Design the right side of a low driverless tug's welded body; 300 a year, indoors. Right is as seen facing the nose. Measure x to the right from the centre plane, y back from the bumper face, z up from the floor.

The outer face lies at x 175. Cross walls and floors are welded inside it, from y 25 to the tail at y 1385, and half of a 400 N tow pull passes along it. Loose deck covers rest at z 277 from y 206.5 back. They need M4 nuts at (160, 270), (148, 1092) and (148, 1243), and a rear post needs an M10 nut at (155, 1365). Cross rails under the deck end at x 139.

Ahead of y 205 a welded panel slopes down at 17.5° to y 88. In front of that, only a shelf at z 140 needs closing in. Castors swing out under the side back to y 240, up to z 75. Elsewhere stay 20 mm off the floor.

The wall has to close the side, seat the covers and join the cross walls. I laser cut it from 3 mm S235 and bend it once. Strength doesn't set the thickness: 200 N over a section 246 mm high is 0.3 MPa. It has to weld well and stay flat.

The top edge folds inward to x 139, where it meets the rails. This 36 mm flange stiffens the long edge and takes the nuts: three 5.4 mm holes for clinch nuts and one of 12.5 mm for the weld nut. A 4 mm relief parts the flange from the sloping cheek, so the brake can fold one and leave the other flat.

The lower edge stands at z 82 back to y 240, 7 mm over the castors, then slopes to z 25 at y 340 and runs level to the tail.

The part in FreeCAD (millimetres):

```python
"""Right wall."""

from math import radians, sqrt, tan

import FreeCAD as App
import Part
from FreeCAD import Vector

wall_t = 3
clinch = {4: 5.4, 5: 6.4, 6: 8.7}  # holes for self-clinching nuts
weld_nut_hole = {8: 10.5, 10: 12.5}


def grid(xs, ys):
    return [(x, y) for x in xs for y in ys]


length, width, deck_z = 1385, 350, 280
half = width / 2
inner = half - wall_t
frame_z = deck_z - wall_t
flange_x = 139
skirt_z, skirt_ys, chin_z = 25, (240, 340), 82  # the castors swing under the raised skirt
nose_y = 205
nose_angle = 17.5
cheek_y = 92
shelf_y = 25
shelf_z = 140
front_cover_screws = grid((-160, 160), [270])
rail_ys = (1092, 1243)
rail_screw_x = -94
flange_screw_x = 148
rear_cover_screws = grid((rail_screw_x, flange_screw_x), rail_ys)
post_x = 155
post_y = 1365
latch_y = 1030
keeper_screw = (-154, latch_y)


def folded(y):
    """The section of the folded flange, in the x-z plane at y."""
    bend_x, bend_z = half - 2 * wall_t, frame_z - 2 * wall_t

    def at(x, z):
        return Vector(x, y, z)

    def bend(r):
        """The three points of a bend of radius r, from the wall to the flange."""
        return at(bend_x + r, bend_z), at(bend_x + r / sqrt(2), bend_z + r / sqrt(2)), at(bend_x, bend_z + r)

    outside, inside = bend(2 * wall_t), bend(wall_t)
    wall_end, flange_end = at(half, bend_z - wall_t), at(flange_x, frame_z)
    inner_wall_end, inner_flange_end = at(inner, bend_z - wall_t), at(flange_x, frame_z - wall_t)
    edges = [
        Part.LineSegment(wall_end, outside[0]).toShape(),
        Part.Arc(*outside).toShape(),
        Part.LineSegment(outside[2], flange_end).toShape(),
        Part.LineSegment(flange_end, inner_flange_end).toShape(),
        Part.LineSegment(inner_flange_end, inside[2]).toShape(),
        Part.Arc(*inside[::-1]).toShape(),
        Part.LineSegment(inside[0], inner_wall_end).toShape(),
        Part.LineSegment(inner_wall_end, wall_end).toShape(),
    ]
    return Part.Face(Part.Wire(edges))


def holes(points, d):
    """Cutters for holes down through the flange."""
    return [Part.makeCylinder(d / 2, wall_t + 2, Vector(x, y, frame_z - wall_t - 1)) for x, y in points]


deck_screws = front_cover_screws + rear_cover_screws + [keeper_screw]
crest_y = nose_y + wall_t * tan(radians(nose_angle / 2))
wall_fold_y, wall_fold_z = crest_y + 2 * wall_t, frame_z - 2 * wall_t
wall_outline = [(shelf_y, chin_z), (skirt_ys[0], chin_z), (skirt_ys[1], skirt_z), (length, skirt_z), (length, wall_fold_z), (wall_fold_y, wall_fold_z), (wall_fold_y, wall_fold_z - 2),
                (crest_y + 2, wall_fold_z - 2), (crest_y + 2, frame_z), (crest_y, frame_z), (cheek_y, frame_z - (crest_y - cheek_y) * tan(radians(nose_angle))), (cheek_y, shelf_z), (shelf_y, shelf_z)]

outline = Part.makePolygon([Vector(inner, y, z) for y, z in wall_outline + wall_outline[:1]])
wall = Part.Face(outline).extrude(Vector(wall_t, 0, 0))
flange = folded(wall_fold_y).extrude(Vector(0, length - wall_fold_y, 0))
wall = wall.fuse(flange).removeSplitter()
wall = wall.cut(holes([(post_x, post_y)], weld_nut_hole[10])
                + holes([(x, y) for x, y in deck_screws if x > flange_x], clinch[4]))

result = wall
Part.show(result)
```
